The hub joins the magnet ring of a robot joint's motor to its shaft. Depths run rearward from the joint's mounting face. The steel ring, 65 mm bore and 67.4 mm outside, ends at 18 mm; inside it lie 28 magnets, 5.5 mm wide and 1.5 mm thick, which end at 15.6 mm. The 12-tooth sun shaft, module 0.5 with tips ground to 6 mm, enters from 16.3 to 21.5 mm. A bearing of 10 mm bore, 4 mm wide, sits from 20.7 mm. An encoder magnet, 6 × 2.5 mm, faces rearward from 21.8 mm. In front, the output's bearing, 35 to 44 mm in diameter, reaches 20 mm, coil ends reach 17.95 mm, and a 12.4 mm bore must be nearly filled to hold back grease. Peak torque is 1.55 N m, top speed 2,294 rpm; low inertia matters. 20,000 a year.

A flat disc would hit the output's bearing, or would have to lie so far back that the joint grows. So the web, 1.2 mm thick, lies at 18.9 mm over the coils and arches to 20.45 mm over the bearing. Six windows cut it into spokes 5 mm wide, which saves inertia.

That shape, with 28 small fingers at the rim, is quick to die-cast in A380. The fingers stand between the magnets and space them, so bonding needs no separate jig for the pitch. Ring seat, rear journal and spline pilot are then turned in one set-up, and the spline is broached.

The steel ring presses onto a 65.06 mm seat and is bonded. In the spline 12 teeth bear on 0.3 mm of height over 5.2 mm: 1.55 N m gives about 29 MPa. The front is a 12 mm boss, 0.2 mm clear of the bore around it. The encoder magnet drops into a 6.05 mm pocket inside the journal.

The part in build123d (millimetres):

```python
"""Rotor hub."""

import math
from build123d import *

LEAD = 0.3  # lead-in of seats and spigots
CORE_DRAFT = 2  # die casting, inside the rim
BOSS_DRAFT = 5  # low bosses and windows
ROTOR_BEARING = (10, 15, 4)  # 6700-2Z
JOURNAL_PRESS = 0.005  # k seats of the pressed inner rings
MODULE = 0.5
PRESSURE_ANGLE = 20
SUN_TEETH, SUN_SHIFT, SUN_D = 12, 0.45, 7.35
THINNING = 0.02  # off each hobbed tooth
HUB_D = 12
LAMINATIONS = 22
LAMINATION_T = 0.35
STACK = LAMINATIONS * LAMINATION_T
STATOR_Z = 7.5  # leaves the rear end turns room under the rotor's web
BOND = 0.05  # play of a bonded seat
POLES = 28
MAGNET_W = 5.5
MAGNET_SHIFT = 0.4  # behind the stack, so that the magnets draw the rotor forward
MAGNET_Z = STATOR_Z + MAGNET_SHIFT
MAGNET_END_Z = MAGNET_Z + STACK
ROTOR_D = 67.4
ROTOR_BORE = 65
ROTOR_PRESS = 0.06
ROTOR_RING_Z = (7.5, 18)
RIM_BORE = 62.6
FINGER_H = 1.2
FINGER_PLAY = 0.2
WEB_T = 1.2
WEB_Z = 18.9
CROWN_Z = 20.45  # the web arches over the output's bearing
CROWN_D = (22, 44.6)
WEB_D = (16, 51)  # where the arch begins and ends
FOOT_Z = 19.15
WEB_SHIFT = 0.6  # of the back's diameters, for an even wall on the slopes
SPOKES = 6
SPOKE_W = 5
SPOKE_WINDOW_D = (23, 55)
SPOKE_WINDOW_R = 3
SHOULDER_D = 11.4
HUB_Z = 16.3
REAR_BEARING_Z = 20.7
HUB_END_Z = REAR_BEARING_Z + ROTOR_BEARING[2]
SPLINE_D = 6  # the sun's teeth run on into the hub, with their tips ground down
SPLINE_BORE = 5.4
SENSOR_MAGNET = (6, 2.5)
SENSOR_MAGNET_Z = 21.8


def polar(radius, angle):
    return radius * math.cos(math.radians(angle)), radius * math.sin(math.radians(angle))


def around(radius, angles, z=0):
    """Places on a circle, each with its x pointing outward."""
    return [Location((*polar(radius, a), z), a) for a in angles]


def slope(length, angle):
    return length * math.tan(math.radians(angle))


def broken(corners):
    """The (diameter, z) points of a profile whose corners (diameter, z[, chamfer]) have their chamfers cut."""
    points = []
    for k, (d, z, *size) in enumerate(corners):
        for other in (corners[k - 1], corners[(k + 1) % len(corners)]) if size else ():
            share = size[0] / math.hypot((other[0] - d) / 2, other[1] - z)
            points.append((d + (other[0] - d) * share, z + (other[1] - z) * share))
        if not size:
            points.append((d, z))
    return points


def half_section(*corners):
    """The sketch that is revolved about Z, from corners (diameter, z[, chamfer])."""
    with BuildSketch(Plane.XZ) as section:
        with BuildLine():
            Polyline([(d / 2, z) for d, z in broken(corners)], close=True)
        make_face()
    return section.sketch


def involute_sketch(teeth, shift, thinning, root_d, tip_d, z, round_tips=False):
    """Involute teeth, the first on +x. Their roots are rounded; with round_tips their tips, as the gaps of an internal gear."""
    alpha, pitch_r, step = math.radians(PRESSURE_ANGLE), MODULE * teeth / 2, 360 / teeth
    base_r, thickness = pitch_r * math.cos(alpha), MODULE * (math.pi / 2 + 2 * shift * math.tan(alpha)) - thinning
    low = root_d / 2 if round_tips else max(base_r, root_d / 2 + MODULE / 4)
    high = tip_d / 2 - MODULE * 0.3 if round_tips else tip_d / 2
    flank = []
    for share in (0, 0.1, 0.3, 0.6, 1):
        radius = low + (high - low) * share
        angle = math.acos(base_r / radius)
        flank.append((radius, math.degrees(thickness / 2 / pitch_r + math.tan(alpha) - alpha - math.tan(angle) + angle)))
    with BuildSketch(Plane.XY.offset(z)) as gear:
        with BuildLine() as outline:
            for middle in (k * step for k in range(teeth)):
                rising, falling = [polar(r, middle - a) for r, a in flank], [polar(r, middle + a) for r, a in reversed(flank)]
                Spline(rising)
                ThreePointArc(rising[-1], polar(tip_d / 2, middle), falling[0])
                Spline(falling)
                ThreePointArc(falling[-1], polar(root_d / 2, middle + step / 2), polar(low, middle + step - flank[0][1]))
        make_face()
    return gear.sketch


def root_diameter(teeth, shift):
    return MODULE * (teeth - 2.5 + 2 * shift)


def sun_teeth(z):
    return involute_sketch(SUN_TEETH, SUN_SHIFT, THINNING, root_diameter(SUN_TEETH, SUN_SHIFT), SUN_D, z)


def spoke_windows(z):
    with BuildSketch(Plane.XY.offset(z)) as windows:
        Circle(SPOKE_WINDOW_D[1] / 2)
        Circle(SPOKE_WINDOW_D[0] / 2, mode=Mode.SUBTRACT)
        with PolarLocations(SPOKE_WINDOW_D[1] / 2, SPOKES):
            Rectangle(SPOKE_WINDOW_D[1], SPOKE_W, mode=Mode.SUBTRACT)
        fillet(windows.vertices(), SPOKE_WINDOW_R)
    return windows.sketch


FINGER_Z = MAGNET_END_Z - FINGER_H
REAR_JOURNAL_D = ROTOR_BEARING[0] + JOURNAL_PRESS
HUB_FRONT = [(SPLINE_BORE, HUB_Z), (HUB_D, HUB_Z, LEAD), (HUB_D, FOOT_Z)]
HUB_ARCH = [(WEB_D[0], FOOT_Z), (CROWN_D[0], CROWN_Z), (CROWN_D[1], CROWN_Z), (WEB_D[1], WEB_Z)]
HUB_DISH = [*HUB_ARCH, (RIM_BORE - 2 * slope(WEB_Z - FINGER_Z, CORE_DRAFT), WEB_Z, 0.5), (RIM_BORE, FINGER_Z)]
HUB_RIM = [(ROTOR_BORE + ROTOR_PRESS, FINGER_Z, LEAD), (ROTOR_BORE + ROTOR_PRESS, ROTOR_RING_Z[1]), (ROTOR_D, ROTOR_RING_Z[1]), (ROTOR_D, WEB_Z + WEB_T, LEAD)]
HUB_BACK = [(d + (WEB_SHIFT if d > CROWN_D[0] else -WEB_SHIFT), z + WEB_T) for d, z in reversed(HUB_ARCH)]
HUB_REAR = [(SHOULDER_D, FOOT_Z + WEB_T), (SHOULDER_D, REAR_BEARING_Z), (REAR_JOURNAL_D, REAR_BEARING_Z), (REAR_JOURNAL_D, HUB_END_Z, LEAD)]
HUB_POCKET = [(SENSOR_MAGNET[0] + BOND, HUB_END_Z, LEAD), (SENSOR_MAGNET[0] + BOND, SENSOR_MAGNET_Z), (SPLINE_BORE, SENSOR_MAGNET_Z)]


def magnet_pockets():
    with BuildPart() as pockets:
        with Locations(around(ROTOR_BORE / 2, [k * 360 / POLES for k in range(POLES)], MAGNET_END_Z)):
            Box(MAGNET_W, MAGNET_W + FINGER_PLAY, 2 * FINGER_H, align=(Align.CENTER, Align.CENTER, Align.MAX))
    return pockets.part


def spline_hole():
    with BuildSketch(Plane.XY.offset(HUB_Z)) as hole:
        add(sun_teeth(0))
        Circle(SPLINE_D / 2, mode=Mode.INTERSECT)
        Circle(SPLINE_BORE / 2)
    return hole.sketch


with BuildPart() as hub:
    revolve(half_section(*HUB_FRONT, *HUB_DISH, *HUB_RIM, *HUB_BACK, *HUB_REAR, *HUB_POCKET), Axis.Z)
    extrude(spoke_windows(WEB_Z), CROWN_Z + WEB_T - WEB_Z, taper=BOSS_DRAFT, mode=Mode.SUBTRACT)
    add(magnet_pockets(), mode=Mode.SUBTRACT)  # the fingers left between them space the magnets
    extrude(spline_hole(), SENSOR_MAGNET_Z - HUB_Z, mode=Mode.SUBTRACT)

result = hub.part
```
